- Fixes a lithium polymer pouch cell in its tray, inside a desk robot that people shake.
- Cell: 14 g. The pouch is 28 × 25 × 9 mm with its long edges rounded to 2 mm. A 4 mm protection board continues its length at one end and must not be loaded.
- Tray: flat floor in a 33.5 × 26 mm pocket, 7.6 mm deep.
- Above the floor there are 11.4 mm to the back of a display. That space also holds a 0.3 mm flex, and 0.9 mm for the cell to swell.
- Load: 10 g in any direction.
- The cell is replaced by hand when it is worn out.
- Dry indoors; 20,000 a year.

The pad may only touch the flat of the pouch. Between the rounded edges that flat is 21 mm wide, so I make the pad 20 mm wide. At 24 mm long it stays 2 mm inside each end of the pouch and off the protection board. Its corners are rounded to 2 mm.

Height is limited: 11.4 less 9, 0.3 and 0.9 leaves 1.2 mm. A 0.5 mm pad fits with 0.7 mm to spare, and the foam follows a pouch that is never quite flat.

A 10 g shake of 14 g is 1.4 N. On the pad's 480 mm² that is about 3 kPa at the tray, and 5 kPa on the 280 mm² of tape that the pull ribbon leaves to the pouch, so the pad need not cover the whole pouch, and a smaller pad is easier to peel when the cell is changed.

It is die-cut from double-sided foam tape, with a permanent adhesive on the tray's side and a removable one on the cell's side.

The pad alone would leave no safe way to change the cell by hand. On it the pouch stands only 1.9 mm out of the pocket, all of it rounded edge, so fingers get no hold, and prying can pierce the pouch and set it on fire. So a polyester pull ribbon, 10 mm wide, 0.05 mm thick and 60 mm long, crosses the pad under the pouch. Once the cell is down, both ends come up the long sides, where the pocket leaves 0.5 mm each, and are folded 8 mm onto the flat top. Pulled together, they lift the pouch off the removable adhesive. A new cell gets a new pad and ribbon.

The foam gives under the ribbon, so the tape on either side of it still reaches the pouch. On top the ribbon takes 0.05 mm of the 0.7 mm to spare, which leaves 0.65 mm. The model below shows the ribbon as it lies round the fitted cell.

The model, in FreeCAD:

```python
"""Cell pad, with its pull ribbon as it lies round the fitted cell."""

import FreeCAD as App
import Part
from FreeCAD import Vector

PAD_L, PAD_W, PAD_T = 24, 20, 0.5
CARRIER_R = 2
CELL_W, CELL_T, CELL_EDGE_R = 25, 9, 2
RIBBON_W, RIBBON_T, RIBBON_GAP = 10, 0.05, 5  # the gap is between its ends, on top of the cell


def rounded_box(length, width, height, z, radius, axis):
    """Box centred on the Z axis, with its base at z and its edges along axis rounded."""
    box = Part.makeBox(length, width, height, Vector(-length / 2, -width / 2, z))
    edges = [e for e in box.Edges if abs(e.Curve.Direction.dot(axis)) > 0.99]
    return box.makeFillet(radius, edges)


# foam tape, with the removable adhesive on top
pad = rounded_box(PAD_L, PAD_W, PAD_T, 0, CARRIER_R, Vector(0, 0, 1))

# The ribbon is pressed into the foam under the cell, and comes up the long sides onto the top
ribbon = rounded_box(RIBBON_W, CELL_W + 2 * RIBBON_T, CELL_T + 2 * RIBBON_T,
                     PAD_T - RIBBON_T, CELL_EDGE_R + RIBBON_T, Vector(1, 0, 0))
cell = rounded_box(RIBBON_W, CELL_W, CELL_T, PAD_T, CELL_EDGE_R, Vector(1, 0, 0))
gap = Part.makeBox(RIBBON_W, RIBBON_GAP, CELL_EDGE_R,
                   Vector(-RIBBON_W / 2, -RIBBON_GAP / 2, PAD_T + CELL_T - CELL_EDGE_R / 2))
ribbon = ribbon.cut(cell).cut(gap)

result = pad.fuse(ribbon).removeSplitter()
Part.show(result)
```
